The motor hood of a rotary table needs a flat frame at its open end, by which it is fixed to the motor plate and taken off again from outside. Sizes run from the plate's lower front corner, across and up.

- Plate: 142 × 191.5 mm; its corners may be tapped. The frame may not overhang it.
- Seal: a foam strip 4 mm wide in the plate, on a loop of 134.5 × 177 mm with 18 mm corners, centred at (71, 95). The frame must cover it and press it flush.
- Hood shell: 1.5 mm steel sheet, to be joined tight all round. Outer sides at 2 and 140, floor at 3.5, eaves at 180.5, ridge at 191.5 in the middle. Its lower corners are cut off from 16 across at the floor to 19.5 up the sides.
- The hood slides off over equipment that fills 9 to 135.2 across and 14 to 179 up, with corners rounded to 15 mm.
- Coolant, IP65. Yearly need: 1,000.

The frame has to fit between the plate's edge and the equipment that passes through it, so its sides are only 5.75 mm wide. I cut it by laser from 3 mm DC01, which welds readily to the shell, and powder coat it after welding. At 3 mm those narrow strips are eight times as stiff as in the shell's 1.5 mm sheet.

The outline matches the plate, so 2 mm shows beyond the shell's sides for the weld. The opening, 130.5 × 173 mm with 16 mm corners, follows the seal's inner edge. That covers the whole strip and still leaves about 1 mm beside the equipment.

Four 4.5 mm holes take M4 screws at 5.5 and 136.5 across, 5.5 and 187 up. There they lie outside the seal, so they need no sealing of their own, and outside the shell, where its sloping roof and cut-off lower corners leave at least 2 mm beside a 7.6 mm screw head.

The model, in OpenSCAD:

```openscad
// Hood flange. X runs across and Y up; the plate's lower front corner is at (13, 0.5), not at the origin.

$fn = 96;

M4_CLEAR = 4.5;
FOOT_Y = 13;
BACK_Y = 155;
PLATE_Z = [0.5, 192];
HOOD_SCREWS = [for (z = [187.5, 6], y = [18.5, 149.5]) [y, z]];
FLANGE_T = 3;
HOOD_Y = 84;
SEAL_AT = [HOOD_Y, 95.5];
SEAL_LOOP = [134.5, 177, 18];  // width, height, corner radius
SEAL_W = 4;
eps = 0.01;

module plate_outline() {
    r = 1;
    translate([FOOT_Y + r, PLATE_Z[0] + r])
        offset(r = r)
            square([BACK_Y - FOOT_Y - 2 * r, PLATE_Z[1] - PLATE_Z[0] - 2 * r]);
}

module rounded(size, grow = 0, at = [0, 0]) {
    translate(at)
        offset(r = size[2] + grow)
            square([size[0] - 2 * size[2], size[1] - 2 * size[2]], center = true);
}

difference() {
    linear_extrude(FLANGE_T)
        plate_outline();

    translate([0, 0, -eps])
        linear_extrude(FLANGE_T + 2 * eps)
            rounded(SEAL_LOOP, -SEAL_W / 2, SEAL_AT);

    for (p = HOOD_SCREWS)
        translate([p[0], p[1], -eps])
            cylinder(d = M4_CLEAR, h = FLANGE_T + 2 * eps);
}
```
